Design the shaft that joins a belt pulley to the single load wheel of an overhead vehicle. Positions run along the axle from the wheel's middle, minus toward the pulley.

| Neighbour | From / to (mm) | Bore (mm) |
|---|---|---|
| Pulley, keyed | -63 / -40 | 20 H7 |
| Loose ring | -40 / -36 | 20.2 |
| Bearing 6004, fixed | -36 / -24 | 20 |
| Wheel hub, keyed | -17.5 / 17.5 | 22 |
| Loose spacer | 17.5 / 25.5 | 20.5 |
| Bearing 6004 | 25.5 / 37.5 | 20 |

- Keys are 6 x 6 mm: 25 mm long in the wheel, 22 mm in the pulley.
- The rail pushes the wheel up with as much as 1.4 kN in an emergency stop. The brake then puts 30 N m through the shaft, and the belt pulls down with 570 N.
- Wheel and pulley come off for service; both stacks are clamped from the shaft's ends.
- Dry indoor use, five a year.

C45 bar, turned from both ends, 99.5 mm long. A 26 mm collar between near bearing and hub is the stop for both stacks. An M6 thread in each end, 14 mm deep, pulls them against it. The shaft ends 0.5 mm short of pulley and far bearing, so the washers press on those and not on the shaft.

The seats are stepped. The bearings sit on 20.01 mm, a light press. The pulley's seat is 19.98 mm, so the near bearing slides over it freely and is pressed only over its own width. The hub's seat, 21.98 mm, lets the wheel slide on.

The far bearing takes (1,400 x 30 + 570 x 21.5) / 61.5 = 880 N, which bends the shaft at the wheel: 880 x 31.5 = 28 N m, or 27 MPa on 22 mm. The brake's 30 N m adds 14 MPa of shear. Both are low for C45.

The keyways are 3.5 mm deep. The wheel's is closed; the pulley's runs out at the shaft's end. The steel is blackened.

The part in FreeCAD (millimetres):

```python
"""Wheel shaft. Stepped, so that each bearing is pressed over its own width only."""

import FreeCAD as App
import Part
from FreeCAD import Vector

PLATE_Y = -38
HUB_WIDE = 35
SHAFT_D = 20
SHAFT_THREAD = 14
COLLAR_D = 26
SPACER_LONG = 8
SEAT_D = SHAFT_D + 0.01  # k6, under the bearings only
HUB_BORE, SLIP = 22, 0.02  # wheel and pulley slide onto seats that are this much under their bores
KEY, KEY_DEEP, WHEEL_KEY_LONG, PULLEY_KEY_LONG = 6, 3.5, 25, 22  # DIN 6885 A and AB
MAIN_BEARING = (SHAFT_D, 42, 12)  # 6004
HOUSING_LIP = 2
BELT_Y = -51.5
PULLEY_WIDE = 23
PULLEY_Y = BELT_Y - PULLEY_WIDE / 2
NEAR_BEARING_Y = PLATE_Y + HOUSING_LIP
FAR_BEARING_Y = HUB_WIDE / 2 + SPACER_LONG
SHAFT_FROM, SHAFT_TO = PULLEY_Y + 0.5, FAR_BEARING_Y + MAIN_BEARING[2] - 0.5
COLLAR_FROM, COLLAR_TO = NEAR_BEARING_Y + MAIN_BEARING[2], -HUB_WIDE / 2
PITCH = {2.5: 0.45, 3: 0.5, 4: 0.7, 5: 0.8, 6: 1, 8: 1.25}
UP = Vector(0, 0, 1)
DOWN = Vector(0, 0, -1)


def about(middle, size):
    return middle - size / 2, middle + size / 2


def hole(d, deep, place, way):
    """A cylinder that sinks from the place, against the way its mouth faces."""
    return Part.makeCylinder(d / 2, deep, place, way * -1)


def tapped(d, deep, place, way):
    """A blind thread, drilled three pitches deeper."""
    return hole(d, deep, place, way).fuse(hole(d - PITCH[d], deep + 3 * PITCH[d], place, way))


def turned(*profile):
    """Revolves (radius, z) points about Z."""
    points = [Vector(r, 0, z) for r, z in profile]
    face = Part.Face(Part.makePolygon(points + points[:1]))
    return face.revolve(Vector(0, 0, 0), UP, 360)


def keyway(r, start, end):
    """A round-ended slot along Z, sunk into the +X side of a seat of radius r."""
    x, half = r - KEY_DEEP, KEY / 2
    a, b = Vector(x, -half, start + half), Vector(x, -half, end - half)
    c, d = Vector(x, half, end - half), Vector(x, half, start + half)
    wire = Part.Wire([
        Part.LineSegment(a, b).toShape(),
        Part.Arc(b, Vector(x, 0, end), c).toShape(),
        Part.LineSegment(c, d).toShape(),
        Part.Arc(d, Vector(x, 0, start), a).toShape(),
    ])
    return Part.Face(wire).extrude(Vector(KEY, 0, 0))


KEYWAYS = {"wheel": (HUB_BORE / 2, about(0, WHEEL_KEY_LONG)), "pulley": (SHAFT_D / 2, (SHAFT_FROM - KEY, SHAFT_FROM + PULLEY_KEY_LONG))}  # radius of the seat, and ends

pulley, seat, hub, collar = (SHAFT_D - SLIP) / 2, SEAT_D / 2, (HUB_BORE - SLIP) / 2, COLLAR_D / 2
step, hub_to = NEAR_BEARING_Y - 1, HUB_WIDE / 2 - 0.5
part = turned((0, SHAFT_FROM), (pulley - 0.8, SHAFT_FROM), (pulley, SHAFT_FROM + 0.8), (pulley, step - 1), (seat, step), (seat, COLLAR_FROM), (collar, COLLAR_FROM), (collar, COLLAR_TO),
              (hub, COLLAR_TO), (hub, hub_to - 0.5), (hub - 0.5, hub_to), (seat, hub_to), (seat, SHAFT_TO - 0.8), (seat - 0.8, SHAFT_TO), (0, SHAFT_TO))
part = part.cut(tapped(6, SHAFT_THREAD, Vector(0, 0, SHAFT_FROM), DOWN))
part = part.cut(tapped(6, SHAFT_THREAD, Vector(0, 0, SHAFT_TO), UP))
for r, (start, end) in KEYWAYS.values():
    part = part.cut(keyway(r, start, end))

result = part
Part.show(result)
```
